An ultrasonic ranger that looks straight down has to hang from a horizontal carbon tube of a small aircraft. Datum: the centre of the ranger board's upper face; x runs along the tube, z up.

- The board is 50 x 20 mm (x by y) and 1.6 mm thick. It has M2 clearance holes at (-22, 7) and (22, -7) and is fitted from below with M2 x 6 screws.
- The tube, 6 mm in diameter, has its axis at y = -14.2, z = 11.4.
- Two bought tube straps, 8 mm wide, hang from it at x = ±12.5. Their flat tails end in the plane y = -10, and each has an M2.5 hole at z = 3.8. The screws are 8 mm long and pass through 2.6 mm of strap.
- The ranger weighs 11 g, so a 9 g landing gives about 1 N.
- It should be as light as practical.
- Six a year.

The load is about 1 N, so the screws and not strength set the sizes. I mill the bracket from PA6, which is light and takes threads directly, so no nuts are needed.

The outline matches the board, 50 x 20 mm, and the height is 10 mm. The wall facing the tube is a flat at y = -10, where the strap tails bear. It is 6 mm thick, and the M2.5 screws enter it by 5.4 mm, about two diameters. The two tapped holes are at x = ±12.5, z = 3.8.

The two ends are also 6 mm thick and carry the M2 threads for the board, which run the full height. The middle is open on the far side, which makes the bracket a U and removes more than half of the solid block. The inside corners have a 3.5 mm radius, so an ordinary end mill can cut them.

CAD program (CadQuery, mm):

```python
"""Ranger bracket."""

import cadquery as cq

RANGER = (50, 20)
BRACKET_H, BRACKET_WALL, BRACKET_CORNER, BRACKET_INSIDE, BRACKET_DROP = 10, 6, 1.5, 3.5, 11.4
RANGER_SCREWS = [(-22, 7), (22, -7)]
HANGER_X = 12.5
HANGER_HOLE = 7.6
HANGER_SCREW = 2.5

inside = (
    cq.Workplane("XY")
    .center(0, BRACKET_WALL)
    .rect(RANGER[0] - 2 * BRACKET_WALL, RANGER[1])
    .extrude(BRACKET_H)
    .edges("|Z")
    .fillet(BRACKET_INSIDE)
)

bracket = (
    cq.Workplane("XY")
    .rect(*RANGER)
    .extrude(BRACKET_H)
    .cut(inside)
    .edges("|Z and (<Y or >Y)")
    .fillet(BRACKET_CORNER)
)

bracket = (
    bracket.copyWorkplane(cq.Workplane("XY", origin=(0, 0, BRACKET_H)))
    .pushPoints(RANGER_SCREWS)
    .hole(2)  # M2
)

bracket = (
    bracket.copyWorkplane(cq.Workplane("XZ", origin=(0, -RANGER[1] / 2, 0)))
    .pushPoints([(x, BRACKET_DROP - HANGER_HOLE) for x in (-HANGER_X, HANGER_X)])
    .hole(HANGER_SCREW)  # tapped
)

result = bracket
```
